Six push buttons on a robot's connector panel release its brakes. Pressing one by accident lets an arm joint drop, so they need a guard.

All positions are from the middle of the button group, on the panel's front face:
- Buttons: 10 mm across, 3 mm proud of the panel, at x = −24, 0 and 24, y = −12 and 12.
- A bare fingertip must reach any one button, but a palm or a tool handle laid across must not press any.
- The button block behind the panel has two M3 threads at x = ±12, y = 0. Their screws pass through the panel and may hold the guard too.
- Two round sockets, 28 mm across, sit at x = ±17, y = −39, and two screw heads, 6 mm across, at x = ±38, y = 20. All must stay clear.
- Greenhouse: damp, soil dust, wiped down.
- 50 a year.

A plate with one well per button does the job without moving parts. At 8 mm thick, it puts the buttons 5 mm below its face, out of reach of a flat hand. Each well is 18 mm across, which takes one fingertip and leaves 4 mm round the button. Between wells 6 mm of material remains.

The outline is 72 × 48 mm. Its 12 mm corner radius is concentric with the corner wells, so the rim is 3 mm wide there as on the sides. The upper corners pass the screw heads, and the lower edge the sockets, with 1 mm to spare.

Acetal doesn't rust and hardly swells in the damp, and fifty flat plates a year are laser-cut without a tool. The two 3.4 mm screw holes are drilled, since they are less than half as wide as the plate is thick. They lie between four wells each, with 6 mm of web.

The part in build123d (millimetres):

```python
"""Button guard. The origin is the middle of the panel, on its front face; the middle of the button group lies at x = 36, y = 12."""

import math
from collections import namedtuple
from build123d import *

TAP_PAST, RUN_OUT = 1.5, 2  # in pitches: the tap goes past the screw, and the drill past the tap
PITCH = {3: 0.5, 4: 0.7, 5: 0.8, 6: 1, 8: 1.25, 10: 1.5, 12: 1.75}
TAP_DRILL = {3: 2.5, 4: 3.3, 5: 4.2, 6: 5, 8: 6.8, 10: 8.5, 12: 10.2}
CLEARANCE = {3: 3.4, 4: 4.5, 5: 5.5, 6: 6.6, 8: 9, 10: 11, 12: 13.5}
COUNTERBORE = {3: 6.5, 4: 8, 5: 9.5, 6: 11, 8: 15, 10: 18, 12: 20}
BEND_K = 0.38  # sheet is bent at a radius of its thickness
PANEL_THICK = 3
BUTTONS_AT = (36, 12)
BUTTON_PITCH = 24
GUARD, GUARD_THICK, GUARD_WELL = (72, 48, 12), 8, 18  # each brake release button lies at the bottom of a well that takes one finger
RIGHT = (1, 0, 0)
REAR = (0, 1, 0)
FRONT = (0, -1, 0)
HANGING = (Align.CENTER, Align.CENTER, Align.MAX)
HERE, CUT = Location(), Mode.SUBTRACT


def facing(way, x=0, y=0, z=0):
    """A place at x, y, z whose own z points that way."""
    return Plane((x, y, z), x_dir=REAR if way[0] else RIGHT, z_dir=way).location


def lifted(place, by):
    return place * Pos(0, 0, by)


def outline(points, bevel=False):
    """A face through the points; a third number rounds that corner, or chamfers it."""
    runs = []
    for before, point, after in zip([points[-1], *points], points, [*points[1:], points[0]]):
        at, size = Vector(*point[:2]), point[2] if len(point) > 2 else 0
        a, b = ((Vector(*other[:2]) - at).normalized() for other in (before, after))
        half = math.radians(a.get_angle(b)) / 2
        reach = size if bevel else size / math.tan(half)
        middle = at + (a + b).normalized() * (size / math.sin(half) - size) if size and not bevel else None
        runs.append((at + a * reach, middle, at + b * reach))
    edges = []
    for (start, middle, end), (onward, _, _) in zip(runs, [*runs[1:], runs[0]]):
        if (end - start).length > 1e-6:
            edges.append(Edge.make_three_point_arc(start, middle, end) if middle else Edge.make_line(start, end))
        if (onward - end).length > 1e-6:
            edges.append(Edge.make_line(end, onward))
    face = Face(Wire(edges))
    return face if face.normal_at().Z > 0 else -face


def drilled(places, d, depth):
    with Locations(*places):
        Cylinder(d / 2, depth, align=HANGING, mode=CUT)


def tapped(places, size, depth):
    drilled(places, size, depth)
    drilled(places, TAP_DRILL[size], depth + RUN_OUT * PITCH[size])


def rounded(width, height, radius):
    return outline([(x * width / 2, y * height / 2, radius) for x, y in ((-1, -1), (1, -1), (1, 1), (-1, 1))])


class Bolts(namedtuple("Bolts", "places size grip length button", defaults=[False])):
    """A set of screws. The places lie in the joint face and look toward the heads; grip is what they clamp."""

    def on(self, place):
        return self._replace(places=[place * at for at in self.places])

    def heads(self):
        return [lifted(at, self.grip) for at in self.places]

    def depth(self):
        return math.ceil(self.length - self.grip + TAP_PAST * PITCH[self.size])

    def tap(self, through=None):
        if through:
            drilled(self.places, self.size, through)
        else:
            tapped(self.places, self.size, self.depth())

    def clear(self, sink=0, d=None):
        drilled(self.heads(), CLEARANCE[self.size], self.grip)
        if sink:
            drilled([lifted(at, sink) for at in self.heads()], d or COUNTERBORE[self.size], sink)


BUTTON_BOLTS = Bolts([Pos(*BUTTONS_AT) * Pos(side * BUTTON_PITCH / 2, 0) for side in (-1, 1)], 3, PANEL_THICK + GUARD_THICK, 16, True)
BUTTON_PLACES = [Pos(*BUTTONS_AT) * Pos(column * BUTTON_PITCH, row * BUTTON_PITCH / 2) for row in (1, -1) for column in (-1, 0, 1)]


class Sheet(namedtuple("Sheet", "thick edge holes taps bends windows bores", defaults=[(), (), (), ()])):
    """A flat blank: its edge, cut holes (x, y, d), tapped holes (x, y, size), bends along y (x where it starts, angle), other cut-outs, drilled holes."""

    def place(self, x):
        """Where the flange that holds this x of the flat lies, once folded."""
        place = HERE
        for start, angle in self.bends:
            if x > start:
                centre = 2 * self.thick if angle > 0 else -self.thick
                place = place * Pos(start, 0, centre) * Rot(0, -angle, 0) * Pos(-start - allowance(self.thick, angle), 0, -centre)
        return place


def allowance(thick, angle=90):
    return math.radians(abs(angle)) * thick * (1 + BEND_K)


def flat_holes(bolts):
    return [(at.position.X, at.position.Y, CLEARANCE[bolts.size]) for at in bolts.places]


def button_guard_flat():
    return Sheet(GUARD_THICK, Pos(*BUTTONS_AT) * rounded(*GUARD), [(at.position.X, at.position.Y, GUARD_WELL) for at in BUTTON_PLACES], bores=flat_holes(BUTTON_BOLTS))


sheet = button_guard_flat()

with BuildPart() as part:
    starts = [-1000, *(x + allowance(sheet.thick, angle) for x, angle in sheet.bends)]
    for start, (end, angle) in zip(starts, [*sheet.bends, (1000, 0)]):
        place, flange = sheet.place(end), sheet.edge & outline([(start, -1500), (end, -1500), (end, 1500), (start, 1500)]) if sheet.bends else sheet.edge
        extrude([place * face for face in flange.faces()], sheet.thick, dir=place.z_axis.direction)
        spans = sorted(v.Y for v in flange.vertices() if abs(v.X - end) < 1e-6)
        for low, high in zip(spans[::2], spans[1::2]):
            across = place * facing(RIGHT, end) * outline([(low, 0), (high, 0), (high, sheet.thick), (low, sheet.thick)])
            hinge = place * facing(FRONT if angle > 0 else REAR, end, 0, 2 * sheet.thick if angle > 0 else -sheet.thick)
            revolve(across, Axis(hinge.position, hinge.z_axis.direction), abs(angle))
    for x, y, d in (*sheet.holes, *sheet.taps, *sheet.bores):
        drilled([sheet.place(x) * Pos(x, y, sheet.thick)], d, sheet.thick)
    for window in sheet.windows:
        extrude(sheet.place(window.center().X) * window, sheet.thick, mode=CUT)

result = part.part
```
